Fixed top and rear wall of a round floor robot. Origin on the floor under the centre, nose toward −y, z up, mm.
- Stands on eight chassis towers, tops at z = 58: (±40, −108), (±85, −61), (±85, 49), (±84, 112). 2.9 screws come up through them.
- Carries a front panel and a lid, undersides at z = 74.8. Panel bosses end at z = 69: (±22, −116), (±104, −40). Lid magnets, 6 × 2: (±120, 44), (0, 127).
- Two 21 mm buttons at (±14, −69).
- A bin lifts out: x ±60, y 32 to 72; nose x ±31.5 forward to y = 1; latches to x = ±66 at y = 46; two wedges at x = ±48 stand 0.85 forward of its front at y = 32.
- Rear wall continues the bumper's 151.5 radius from 102.5° off the nose, and comes down to the chassis edge at z = 22.3. It passes exhaust (x 19, z 34), contacts (±30, 58), an 8 mm valve (0, 62) and receivers (±19, 62).
- 100 N hand at (0, −30). Below, a board has a 5 mm hole at (0, −49), over a bay roof at z = 51.5.
- 50,000 a year.

Deck, rear wall and all seats come as one PC-ABS moulding, so the openings for the station keep their places relative to the top. The deck is 2.2 mm thick, with its upper face at z = 74.8.

The bin's opening weakens the middle, and the hand leans just ahead of it. A 3.4 mm post therefore goes down through the board's hole and ends 0.3 mm above the bay. It touches only when the deck bends, and carries 100 N at 11 MPa.

Eight bosses, 6 mm across at their feet, reach the towers. Their screws enter from below, so none shows on top. The panel's bosses sit in dimples with a 1.6 mm floor for the screw heads to pull on. The lid's magnets are glued into 6.15 mm seats at the bottom of 9 mm wells.

The bin has 0.7 mm of room all round, but 1.4 mm along its front, where its two wedges pass with 0.5 mm. Five slots 2.4 mm wide let the exhaust out. One slide in the mould draws every opening of the rear wall.

The part in CadQuery (millimetres):

```python
"""Top frame."""

from math import cos, radians, sin, tan
import cadquery as cq

DRAFT = 0.6
WALL = 2.0
LEAN = tan(radians(DRAFT))
BOSS_D, PILOT_D, CLEAR_D = 5.0, 1.75, 2.4  # for 2.2 tapping screws
BIG_PILOT_D = 2.3
R, HEIGHT = 151.5, 78.9
SEAM_Z = 22.3
DECK_Z = 72.6
DECK_TOP = 74.8
DECK_R = 134.5
REAR_START = 102.5
TOWERS, TOWER_TOP = [(40, -108), (85, -61), (85, 49), (84, 112)], 58  # each on both sides
TOP_POST = (0, -49)
PANEL_SCREWS, DIMPLE_Z = [(22, -116), (104, -40)], 69  # each on both sides
LID_MAGNETS, MAGNET_Z, MAGNET_SEAT_D = [(-120, 44), (120, 44), (0, 127)], 72.2, 6.15
SCOOP, SCOOP_Z = (-13, 13, 134.5, 146.5), 70.4  # a fingertip gets under the lid here
BUTTON_X = 14
BUTTON_Y = -69
BUTTON_D = 21
BIN_CORNERS = [(-60, 32), (60, 32), (60, 58), (36, 72), (-36, 72), (-60, 58)]
NOSE_HALF = 31.5
NOSE_Y = 1.1
WEDGE_X = 48
LATCH_X = 61
LATCH_Y = 46
TAB_OUT = 4
FAN_Z = 21
EXHAUST_X = 19
VENTS = 5
VALVE_Z = 62
CONTACT = (30, 137)
CONTACT_Z = 66
BAY_TOP = 51.5
REAR_RECEIVER, RECEIVER_SEAT_Y = (19, 62), 146.4  # as (x, z), one on each side of the refill port


def polar(r, angle, about=(0, 0)):
    return about[0] + r * cos(radians(angle)), about[1] + r * sin(radians(angle))


def round_nose(r, angle):
    """A place on the body, by its angle from the nose; + is toward +x."""
    return polar(r, angle - 90)


def both_sides(places):
    return [(side * x, y) for x, y in places for side in (-1, 1)]


def level(z, at=(0, 0)):
    return cq.Workplane("XY", origin=(*at, z))


def rounded(w, h, r):
    return cq.Sketch().rect(w, h).vertices().fillet(r)


def bosses(places, z0, z1, d=BOSS_D):
    """Round posts, d across at their free end z1."""
    return level(z0).pushPoints(places).circle(d / 2 + abs(z1 - z0) * LEAN).extrude(z1 - z0, taper=DRAFT)


def holes(places, z0, z1, d=CLEAR_D, draft=0):
    return level(z0).pushPoints(places).circle(d / 2).extrude(z1 - z0, taper=draft)


def spun(profile, places=((0, 0),)):
    """A profile of (radius, height) points, turned about the vertical at each place."""
    solid = cq.Workplane("XZ").polyline(profile).close().revolve(360, (0, 0), (0, 1)).val()
    return cq.Workplane("XY").pushPoints(list(places)).eachpoint(lambda loc: solid.moved(loc))


def pilots(places, z0, z1, d=PILOT_D):
    """Cored holes with a lead-in at the mouth z0."""
    way = 1 if z1 > z0 else -1
    return spun([(0, z0), (d / 2 + 0.3, z0), (d / 2 + 0.02, z0 + way * 0.3), (d / 2 + 0.02 - abs(z1 - z0) * LEAN, z1), (0, z1)], places)


def seats(places, z0, z1, d):
    """Parallel bores for pins, bushes and bearings, with a lead-in at the mouth z0."""
    way = 1 if z1 > z0 else -1
    return spun([(0, z0), (d / 2 + 0.3, z0), (d / 2, z0 + way * 0.3), (d / 2, z1), (0, z1)], places)


# The side wall, its rim and the slope that runs in under the top.
top_r, foot = R - (HEIGHT - SEAM_Z) * LEAN, SEAM_Z + 0.1
inner_r = DECK_R - 2
groove_r, groove_z = top_r - WALL, 76.2
rim_section = [
    (R, foot), (top_r, HEIGHT - 0.4), (top_r - 0.4, HEIGHT), (R - WALL, HEIGHT), (142.5, DECK_TOP), (inner_r + 0.1, DECK_TOP),
    (inner_r, DECK_Z), (143.2, DECK_Z), (groove_r, groove_z), (R - WALL, foot),
]
# Rounded in the groove under its rim, where a knock would crack it.
side_wall = (
    cq.Sketch()
    .polygon([*rim_section, rim_section[0]])
    .vertices(cq.selectors.NearestToPointSelector((groove_r, groove_z, 0)))
    .fillet(0.6)
)
rear_wedge = (
    level(SEAM_Z)
    .polyline([(0, 0), round_nose(2 * R, REAR_START), (2 * R, 2 * R), (-2 * R, 2 * R), round_nose(2 * R, -REAR_START)])
    .close()
    .extrude(HEIGHT + 1 - SEAM_Z, taper=DRAFT)
)
body = cq.Workplane("XZ").placeSketch(side_wall).revolve(360, (0, 0), (0, 1)).intersect(rear_wedge)


def end_corner(r, height, back=0):
    """A place on the end of the side wall, or behind it."""
    return cq.Vector(*polar((height - SEAM_Z) * LEAN + back, REAR_START, round_nose(r, REAR_START)), height)


# The inner corner of each end is bevelled toward its foot, so that the mould's halves can meet on a slant.
a = end_corner(R - 0.04, foot)
b = end_corner(R - WALL, foot, 1)
c = end_corner(groove_r + 1.5 * LEAN, groove_z - 1.5)
slant = cq.Plane(origin=a, xDir=b - a, normal=(c - a).cross(b - a))
bevel = cq.Workplane(slant).polyline([slant.toLocalCoords(p) for p in (a, c, b)]).close().offset2D(0.1).extrude(2)
body = body.cut(bevel).cut(bevel.mirror("YZ"))

# Deck and its ribs
rib_end = DECK_R - 6
body = (
    body
    .union(level(DECK_Z).circle(DECK_R).extrude(DECK_TOP - DECK_Z, taper=DRAFT))
    .union(
        level(DECK_Z)
        .pushPoints(both_sides([((96 + rib_end) / 2, y) for y in (-3, 27)]))
        .rect(rib_end - 96, 1.2)
        .extrude(-2, taper=DRAFT)
    )
    .union(level(DECK_Z, (-1, -3)).rect(64, 1.2).extrude(-2, taper=DRAFT))
    .union(bosses([TOP_POST], DECK_Z, BAY_TOP + 0.3, 3.4))  # takes a hand's weight down to the battery bay
)

towers, dimples, buttons = both_sides(TOWERS), both_sides(PANEL_SCREWS), both_sides([(BUTTON_X, BUTTON_Y)])
contacts = both_sides([CONTACT])
body = (
    body
    .union(bosses(towers, DECK_Z, TOWER_TOP, 6))
    .cut(pilots(towers, TOWER_TOP, TOWER_TOP + 9, BIG_PILOT_D))
    .cut(holes(towers, DECK_TOP, TOWER_TOP + 10.5, 3, DRAFT))
    .union(bosses(dimples, DECK_Z, DIMPLE_Z - 1.6, 9))
    .cut(holes(dimples, DECK_TOP, DIMPLE_Z, 5.8, DRAFT))
    .cut(holes(dimples, DIMPLE_Z, DIMPLE_Z - 2))
    .union(bosses(LID_MAGNETS, DECK_Z, MAGNET_Z - 3.3, 12))
    .cut(holes(LID_MAGNETS, DECK_TOP, MAGNET_Z, 9, DRAFT))
    .cut(seats(LID_MAGNETS, MAGNET_Z, MAGNET_Z - 2, MAGNET_SEAT_D))
    .union(bosses(buttons, DECK_Z, 70.8, BUTTON_D + 6))
    .cut(holes(buttons, DECK_TOP, 72.4, BUTTON_D + 3.6, DRAFT))
    .cut(seats(buttons, 72.4, 70, 3.5))
    .union(bosses(contacts, DECK_Z, CONTACT_Z))
    .cut(pilots(contacts, CONTACT_Z, DECK_Z + 0.4))
)

# Receiver seats and the scoop, under the rim
under_rim = spun([(125, 50), (R - 1.2, 50), (R - 1.2, 77.5), (143, 73.6), (125, 73.6)])
receiver_x, receiver_z = REAR_RECEIVER
seats_for_receivers = (
    level(HEIGHT)
    .pushPoints(both_sides([(receiver_x, (RECEIVER_SEAT_Y + R) / 2)]))
    .rect(7.6, R - RECEIVER_SEAT_Y)
    .extrude(receiver_z - 5 - HEIGHT, taper=DRAFT)
)
x0, x1, y0, y1 = SCOOP
scoop_at = level(HEIGHT, ((x0 + x1) / 2, (y0 + y1) / 2))
scoop_shell = scoop_at.placeSketch(rounded(x1 - x0 + 3.2, y1 - y0 + 3.2, 5.6)).extrude(SCOOP_Z - 1.6 - HEIGHT, taper=DRAFT)
scoop = scoop_at.placeSketch(rounded(x1 - x0, y1 - y0, 4)).extrude(SCOOP_Z - HEIGHT, taper=DRAFT)
body = body.union(under_rim.intersect(seats_for_receivers)).union(under_rim.intersect(scoop_shell)).cut(scoop)

# The bin's rim, with the nose, its latch ears and wedges
(bin_x, front), rest = BIN_CORNERS[0], BIN_CORNERS[1:]
bin_top = cq.Wire.makePolygon(
    [(bin_x, front), (-NOSE_HALF, front), (-NOSE_HALF, NOSE_Y), (NOSE_HALF, NOSE_Y), (NOSE_HALF, front), *rest], close=True
)
bin_top = bin_top.fillet2D(5, bin_top.Vertices())
bin_depth = DECK_TOP - (DECK_Z - 3)
body = (
    body
    .cut(
        cq.Workplane("XY").add(bin_top).toPending().offset2D(0.7)
        .extrude(-bin_depth, taper=DRAFT)
        .translate((0, 0, DECK_TOP))
    )
    .cut(
        level(DECK_TOP, (0, LATCH_Y))
        .placeSketch(rounded(2 * (LATCH_X + 1.3 + 0.7 + TAB_OUT), 13 + 2 * 0.7, 1))
        .extrude(-bin_depth, taper=DRAFT)
    )
    .cut(level(DECK_TOP, (0, front + 0.6)).rect(2 * WEDGE_X + 6, 4).extrude(-bin_depth, taper=DRAFT))
)

# Exhaust vents, the windows of contacts and dock receivers, and the refill port.
rear = cq.Workplane("XZ", origin=(0, R + 30, 0))
vents = (
    rear.pushPoints([(EXHAUST_X + 3.8 * (k - (VENTS - 1) / 2), FAN_Z + 13) for k in range(VENTS)])
    .rect(2.4, 15)
    .extrude(37)
    .edges("|Y")
    .fillet(0.9)
)
windows = (
    cq.Workplane("XZ", origin=(0, R + 30, 0))
    .pushPoints(both_sides([(CONTACT[0], CONTACT_Z - 8)]))
    .rect(8, 8)
    .extrude(37)
    .edges("|Y")
    .fillet(1.5)
)
receivers = cq.Workplane("XZ", origin=(0, R + 30, 0)).pushPoints(both_sides([REAR_RECEIVER])).circle(2.2).extrude(37)
refill_port = cq.Workplane("XZ", origin=(0, R + 30, 0)).center(0, VALVE_Z).circle(8.3 / 2).extrude(37)
body = body.cut(vents).cut(windows).cut(receivers).cut(refill_port)

result = body
```
